An M12 bolt holds a bracket against the inside of a steel clutch cover, but the cover's hole is 20 mm, so a piece is needed outside to centre the bolt and pass its clamping force of about 42 kN into the wall. With the wall's outer face as datum, the bracket's flat base lies 6 mm inward (5 to 6.5 mm on some covers) and must be clamped hard against the wall, while a hardened washer of 24 mm diameter sits on the outer side and must lie no more than 5.9 mm out. Yearly need: 9,000.

A flange takes the clamping force and a spigot does the centring. The spigot is 19.9 mm, h9, for the 20 mm hole, and the bore is 12.2 mm for the bolt.

Spigot length is the size to get right. If it touched the bracket, the bolt would clamp the collar and leave the wall loose. At 4.5 mm it ends 1.5 mm short in a 6 mm wall, and still 0.5 mm short in a 5 mm one.

The flange is 28 mm across, which leaves about 276 mm² on the wall after the edge chamfer: 42,000 / 276 = 152 MPa. Where it leaves the spigot, shear is 42,000 / (π × 19.9 × 3.5) = 192 MPa, so 3.5 mm of thickness is enough in C45, with little to spare.

C45 bar suits it, turned and drilled with spigot and shoulder in one chucking so that they run true. A 0.5 mm chamfer leads the spigot in.

The model, in CadQuery:

```python
"""Collar."""

import cadquery as cq

EDGE = 0.3  # broken edges
COVER_HOLE = 20
COLLAR_D, COLLAR_T = 28, 3.5
SPIGOT_D, SPIGOT_L, SPIGOT_LEAD = COVER_HOLE - 0.1, 4.5, 0.5
COLLAR_BORE = 12.2

collar = (
    cq.Workplane("XY")
    .circle(COLLAR_D / 2)
    .extrude(COLLAR_T)
    .edges("%CIRCLE")
    .chamfer(EDGE)
    .faces("<Z")
    .workplane()
    .circle(SPIGOT_D / 2)
    .extrude(SPIGOT_L)
    .faces("<Z")
    .edges()
    .chamfer(SPIGOT_LEAD)
    .faces(">Z")
    .workplane()
    .hole(COLLAR_BORE)
)

result = collar
```
